A robot's wheel axle runs in one 17 x 30 x 7 mm ball bearing whose outer end must lie 35 mm outside the chassis' side face, and this part holds it there against about 320 N across the axle and 72 N along it, either way. From that face as datum, the chassis wall offers a 46 mm bore, 3.2 mm deep, with four 6.6 mm holes on 58 mm, at 45 degrees to the vertical; a 28 mm locking ring turns with the axle from 14 to 25 mm out, and its 20 mm nose from there to the bearing, with a set screw to be reached from outside at 19.5 mm; and the wheel's parts leave a radius of 49 mm and begin 43 mm out. The chassis' lid also rests on it with 74 N, in an arch of 35.3 mm radius that lies 1.2 to 3.5 mm out; mud and wet are normal, and 240 are made a year.

Spigot, flange face and bearing seat must agree closely, or the axle runs askew. All three are round, so I turn the part from 6061-T6 and cut them in one chucking.

The 45.96 mm spigot centres it in the chassis. The flange is 70 mm across to fit the lid's arch, and 5 mm thick so that the lid's edge lies fully on it. A 40 mm neck reaches 37 mm out.

The bearing enters from the chassis side, through a 30.5 mm throat that also clears the locking ring, to a 29.98 mm press seat. A lip with a 27 mm opening stops it outward, and a circlip in a 31.4 mm groove stops it inward. The neck still has 4.3 mm of wall over that groove.

Bending at the neck's root is 320 N x 26.5 mm / 4,160 mm³ = 2 MPa. One 7 mm hole, pointing down, admits the key for the set screw and drains water.

The part in CadQuery (millimetres):

```python
"""Bearing housing. The chassis' side face is z = 0, z runs outward along the axle, and -x points down."""

import cadquery as cq

M6_HOLE = 6.6
LEAD_IN = 0.5
SPIGOT_BORE = 46  # in the chassis wall; centres the bearing housing
BEARING_D = 30
BEARING_W = 7
BEARING_TOP = 35
SEAT_D = BEARING_D - 0.02  # N7
BEARING_FOOT = BEARING_TOP - BEARING_W
HOUSING_D, HOUSING_T, HOUSING_PCD = 70, 5, 58
SPIGOT_D, SPIGOT_L = SPIGOT_BORE - 0.04, 3
NECK_D, NECK_TOP, LIP_D = 40, BEARING_TOP + 2, 27
THROAT_D, THROAT_TOP = 30.5, BEARING_TOP - 12  # the bearing drops through here to its seat
GROOVE_D = 31.4
GROOVE_W = 1.3
DRAIN_D = 7  # admits the collar's set screw, and points down
COLLAR_L = 11
NOSE_L = 3
COLLAR_FOOT = BEARING_FOOT - NOSE_L - COLLAR_L
COLLAR_SCREW_Z = COLLAR_FOOT + COLLAR_L / 2

flange = cq.Workplane("XY").circle(HOUSING_D / 2).extrude(HOUSING_T).faces("<Z or >Z").edges().chamfer(LEAD_IN)
neck = cq.Workplane("XY").circle(NECK_D / 2).extrude(NECK_TOP).faces(">Z").edges().chamfer(LEAD_IN)
spigot = cq.Workplane("XY").circle(SPIGOT_D / 2).extrude(-SPIGOT_L).faces("<Z").edges().chamfer(LEAD_IN)

# lead-in, throat, bearing seat and lip
bore = (
    cq.Workplane("XZ")
    .polyline([
        (0, -SPIGOT_L),
        (THROAT_D / 2 + LEAD_IN, -SPIGOT_L),
        (THROAT_D / 2, LEAD_IN - SPIGOT_L),
        (THROAT_D / 2, THROAT_TOP),
        (SEAT_D / 2, THROAT_TOP + 1),
        (SEAT_D / 2, BEARING_TOP),
        (LIP_D / 2, BEARING_TOP),
        (LIP_D / 2, NECK_TOP),
        (0, NECK_TOP),
    ])
    .close()
    .revolve(360, (0, 0, 0), (0, 1, 0))
)
groove = cq.Workplane("XY", origin=(0, 0, BEARING_FOOT)).circle(GROOVE_D / 2).extrude(-GROOVE_W)
screw_holes = (
    cq.Workplane("XY")
    .polarArray(HOUSING_PCD / 2, 45, 360, 4)
    .circle(M6_HOLE / 2)
    .extrude(HOUSING_T)
)
drain = cq.Workplane("YZ", origin=(0, 0, COLLAR_SCREW_Z)).circle(DRAIN_D / 2).extrude(-NECK_D)

housing = flange.union(neck).union(spigot).cut(bore).cut(groove).cut(screw_holes).cut(drain)

result = housing
```
